- Covers the motor's opening at the front of a nozzle actuator.
- Axes: x across and y up from the nozzle's centre; depth from the case's front face.
- Opening: 28.5 mm, centred at (−28, 50). An 11 mm hole for the leads breaks into its edge at (−20, 64) and must be covered too. The motor ends 2 mm below the face, and its leads need about 8 mm above the face to turn back.
- Case threads: M3 at (−41.5, 26) and (−8, 73.5), 8 mm deep.
- Case edges: x = −46.5, y = 21 and y = 79.
- Gasket: 0.5 mm rubber, 0.4 mm when squeezed.
- A 23 mm rod slides past at (0, 50).
- The nozzle's body, 28.5 mm in radius, lies below. A moving yoke comes within 38 mm of the face.
- Water jets (IP66) and knocks from brush.
- 400 a year.

Only two screws, 58 mm apart, press this gasket, so the cap must be stiff. It is a 19.6 mm block of 6061, milled from billet and black anodised. The yoke still clears it by 18 mm.

A pocket 24 mm across and 10 mm deep gives the leads their turn. It is narrower than the motor's opening and sits 1 mm further from the rod. That leaves 4.9 mm of cap beside the rod. Only about 1.6 mm of it lies over the case's own face, because the motor's opening is wider, so this is the seal's weakest place.

The outline follows the case, with a 29 mm radius over the motor. A 12.1 mm hollow lets the rod pass with 0.6 mm to spare, and a 30 mm saddle clears the nozzle's body by 1.5 mm.

The screw heads lie in notches 7 mm deep that open outward, so dirt can be washed out. From x = −18 the front face slopes back 10 degrees toward the rod, and the lower edge has a 5 mm bevel. Whether two screws and that narrow land hold IP66 needs a jet test.

The model, in build123d:

```python
"""Front cap. Z runs out of the case, whose front face lies at z = 180."""

from math import cos, radians, sin, tan
from typing import NamedTuple
from build123d import *

SLEEVE_D = 57
ROD_Y = 50
ROD_D = 23
CASE = (91, 180)
CASE_X = (-46.5, 53)
CASE_TOP = 79
CASE_LOW = 21
CAP_GAP = 0.4
FRONT_CAP = 200
CREASE_X, CREASE_SLOPE, CAP_BEVEL = -18, 10, 5       # the front cap's face falls away toward the rod; chamfer of its lower edge
FRONT_SCREWS = [(-41.5, 26), (-8, 73.5)]
GEAR_TEETH = 28
CUT = Mode.SUBTRACT


def polar(r, angle):
    return r * cos(radians(angle)), r * sin(radians(angle))


def contour(points, side=-1):
    """Corners (diameter, z) or (diameter, z, chamfer) of a turned piece, as (radius, z). side: -1 outside, 1 in a bore."""
    plain, out = [Vector(p[0] / 2, p[1]) for p in points], []
    plain = [plain[0] + Vector(side, 0), *plain, plain[-1] + Vector(side, 0)]
    for k, p in enumerate(points, 1):
        ways = [(plain[k + n] - plain[k]).normalized() * p[2] for n in (-1, 1)] if len(p) > 2 else [Vector()]
        out += [((plain[k] + way).X, (plain[k] + way).Y) for way in ways]
    return out


def outline(points, plane=Plane.XY):
    """A face from corners (x, y), or (x, y, radius) where they are rounded."""
    with BuildSketch() as shape:
        with BuildLine():
            Polyline([p[:2] for p in points], close=True)
        make_face()
        for x, y, radius in (p for p in points if len(p) > 2):
            fillet(shape.vertices().sort_by_distance((x, y, 0))[0], radius)
    face = shape.face()
    return plane * (face if face.normal_at().Z > 0 else -face)


def section(outside, inside=None):
    """Half section of a turned piece. Both contours run from the low end to the high one."""
    inside = contour(inside, 1) if inside else [(0, outside[0][1]), (0, outside[-1][1])]
    points = contour(outside) + inside[::-1]
    return outline([p for k, p in enumerate(points) if p != points[k - 1]], Plane.XZ)


class Drilled(NamedTuple):
    """A hole: full diameter to depth, then the drill's point. tap and thread: size and depth of its thread."""
    at: tuple
    along: tuple
    d: float
    depth: float
    tap: float = 0
    thread: float = 0
    point: float = 118

    def placed(self, place):
        start = (place * Pos(self.at)).position
        way = (place * Pos(Vector(self.at) + Vector(self.along))).position - start
        return self._replace(at=tuple(start), along=tuple(way))


def drills(holes):
    """What the drills and taps take out."""
    out = []
    for h in holes:
        steps = [(h.tap, -0.5), (h.tap, h.thread), (h.d, h.thread)] if h.tap else [(h.d, -0.5)]
        tip = h.depth + h.d / 2 / tan(radians(h.point / 2))
        shape = section([*steps, (h.d, h.depth), (0, round(tip, 4))])
        out.append(Plane(h.at, z_dir=h.along) * Solid.revolve(shape, 360, Axis.Z))
    return out


SMALL_AT = (-GEAR_TEETH, ROD_Y)    # the motor's axis, one pitch diameter from the rod's
LOBE_R = CASE_TOP - ROD_Y
SCALLOP_R = ROD_D / 2 + 0.6
NOTCH = 7


def lobe(far_side, saddle):
    """The actuator's section: the motor's round side, far_side's corners, and a saddle over the nozzle."""
    with BuildSketch() as shape:
        add(outline([(CASE_X[0], CASE_TOP, LOBE_R), (CASE_X[0], CASE_LOW, 4), *far_side]))
        Circle(saddle, mode=CUT)
    return shape.face()


def front_outline():
    return lobe([(-1, CASE_LOW), (-1, CASE_TOP, 1)], SLEEVE_D / 2 + 1.5) - Pos(0, ROD_Y) * Face(Wire.make_circle(SCALLOP_R))


FRONT_FACE = CASE[1] + CAP_GAP
NOTCH_WAYS, NOTCH_W = (225, 90), 9    # the heads of the two screws lie in notches that open these ways


def cap_notches(screws):
    with BuildSketch() as notches:
        for at, way in zip(screws, NOTCH_WAYS):
            with Locations(Vector(at) + Vector(polar(6, way))):
                SlotCenterToCenter(12, NOTCH_W, rotation=way)
    return notches.sketch


FRONT_CAP_HOLES = [Drilled((*at, FRONT_CAP), (0, 0, -1), 3.4, FRONT_CAP - FRONT_FACE + 0.5) for at in FRONT_SCREWS]
LEAD_ROOM = Drilled((SMALL_AT[0] - 1, ROD_Y, FRONT_FACE), (0, 0, 1), 24, 10, point=180)


def way(frame, *along):
    return [round(v, 5) for v in (frame * Pos(*along)).position - frame.position]


with BuildPart() as cap:
    extrude(Pos(0, 0, FRONT_FACE) * front_outline(), FRONT_CAP - FRONT_FACE)
    split(bisect_by=Plane((CREASE_X, 0, FRONT_CAP), z_dir=(sin(radians(CREASE_SLOPE)), 0, cos(radians(CREASE_SLOPE)))), keep=Keep.BOTTOM)
    split(bisect_by=Plane((0, CASE_LOW + CAP_BEVEL, FRONT_CAP), z_dir=(0, -1, 1)), keep=Keep.BOTTOM)
    extrude(Pos(0, 0, FRONT_CAP - NOTCH) * cap_notches(FRONT_SCREWS), NOTCH, mode=CUT)
    add(drills([*FRONT_CAP_HOLES, LEAD_ROOM]), mode=CUT)

result = cap.part
```
